This pin joins the steered front yoke of a 390 kg pallet wrapper to its deck. All heights are from the floor.

The yoke's top plate lies from 193 to 203 and has a 30.3 hole. Above it, two 6006 bearings (30 bore, 13 wide, inner ring 38 across) sit in a fixed housing from 224 to 310, with a spacer between them. A 1 mm shim follows, then a steering lever from 311 to 321, which the pin must turn: up to 34 N·m, through flats 24 apart. A pair of M20 wedge washers, 3.4 thick, and a thin M20 x 1.5 nut, 10 high, close the stack.

A cable with a plug 10 mm across has to pass down through the middle. The pin carries up to 2 kN upward from the wheels, and a floor joint can kick 2 kN sideways at wheel-axle height, 100. The yoke is welded and coated as one frame.

Because the pin becomes part of a welded yoke, I turn it from S235, which welds without preheating.

A 12 mm bore passes the plug. The worst bending is at the lower bearing's middle, 130 mm above the kick: 2,000 × 130 = 260 N·m on a 30 mm section with a 12 mm bore, about 100 MPa against 235.

The foot goes through the yoke's plate and stands 6 below it, so it can be welded underneath. Above the plate a 38 mm collar rests on it, and its top at 224 carries the lower inner ring. The wheel load thus goes through a shoulder and not through the weld alone.

The pin has to slide up through both bearings, and at a full 30.00 it may stick: their bores measure 29.99 to 30.00, so it can be 0.010 too large. I therefore give the 30 mm part from 224 to 320.5 the tolerance g6, 29.980 to 29.993, and draw it at 29.986. The tightest pair still overlaps by 0.003, which light taps overcome; the loosest has 0.020 of play. The collar's top face and all above it are masked when the yoke is coated, as a coat only 0.06 thick would make the seats 0.12 larger. They stay bare steel, and are greased before the pin goes in.

Two flats 24 apart are milled from 310.5 upward for the lever. The 30 mm part ends at 320.5, half a millimetre under the lever's top, so the nut clamps the lever, shim and bearings and not the pin's own shoulder. A 3 mm relief gives the M20 thread a clean run-out.

The part in CadQuery (millimetres):

```python
"""Kingpin. z counts from the floor."""

import cadquery as cq

BEARING = {6900: (10, 22, 6, 13.8), 6204: (20, 47, 14, 28.6), 6006: (30, 55, 13, 38)}  # bore, outside, width, inner ring
KINGPIN_BORE, KINGPIN_FLATS, KINGPIN_THREAD = 12, 24, 20  # the bore passes the tiller's plug
KINGPIN_PLAY = 0.014  # by which the pin is smaller than the bearings it slides through: the middle of g6, 29.980 to 29.993
HOUSING_Z = 224
HOUSING_H = 86
HOUSING_TOP, SHIM_T = HOUSING_Z + HOUSING_H, 1
LEVER_Z = HOUSING_TOP + SHIM_T
LEVER_T = 10
YOKE_TOP = 203
YOKE_T = 10

KINGPIN_FOOT, KINGPIN_SHOULDER = YOKE_TOP - YOKE_T - 6, LEVER_Z + LEVER_T - 0.5
KINGPIN_TOP = KINGPIN_SHOULDER + 16

seat, _, _, inner = BEARING[6006]
sliding = seat - KINGPIN_PLAY  # masked, with all else from HOUSING_Z upward, when the yoke is coated
pin = (
    cq.Workplane("XZ")
    .polyline([
        (KINGPIN_BORE / 2, KINGPIN_FOOT + 1),
        (KINGPIN_BORE / 2 + 1, KINGPIN_FOOT),
        (seat / 2 - 1, KINGPIN_FOOT),
        (seat / 2, KINGPIN_FOOT + 1),
        (seat / 2, YOKE_TOP),
        (inner / 2, YOKE_TOP),
        (inner / 2, HOUSING_Z),
        (sliding / 2, HOUSING_Z),
        (sliding / 2, KINGPIN_SHOULDER - 0.5),
        (sliding / 2 - 0.5, KINGPIN_SHOULDER),
        (KINGPIN_THREAD / 2 - 1.1, KINGPIN_SHOULDER),
        (KINGPIN_THREAD / 2 - 1.1, KINGPIN_SHOULDER + 3),
        (KINGPIN_THREAD / 2, KINGPIN_SHOULDER + 3),
        (KINGPIN_THREAD / 2, KINGPIN_TOP - 1),
        (KINGPIN_THREAD / 2 - 1, KINGPIN_TOP),
        (KINGPIN_BORE / 2 + 1, KINGPIN_TOP),
        (KINGPIN_BORE / 2, KINGPIN_TOP - 1),
    ])
    .close()
    .revolve(360, (0, 0, 0), (0, 1, 0))
)
flats = (
    cq.Workplane("XY", origin=(0, 0, LEVER_Z - 0.5))
    .pushPoints([(0, side * (KINGPIN_FLATS / 2 + 5)) for side in (-1, 1)])
    .rect(seat, 10)
    .extrude(LEVER_T + 1)
)
pin = pin.cut(flats)  # flats that drive the lever

result = pin
```
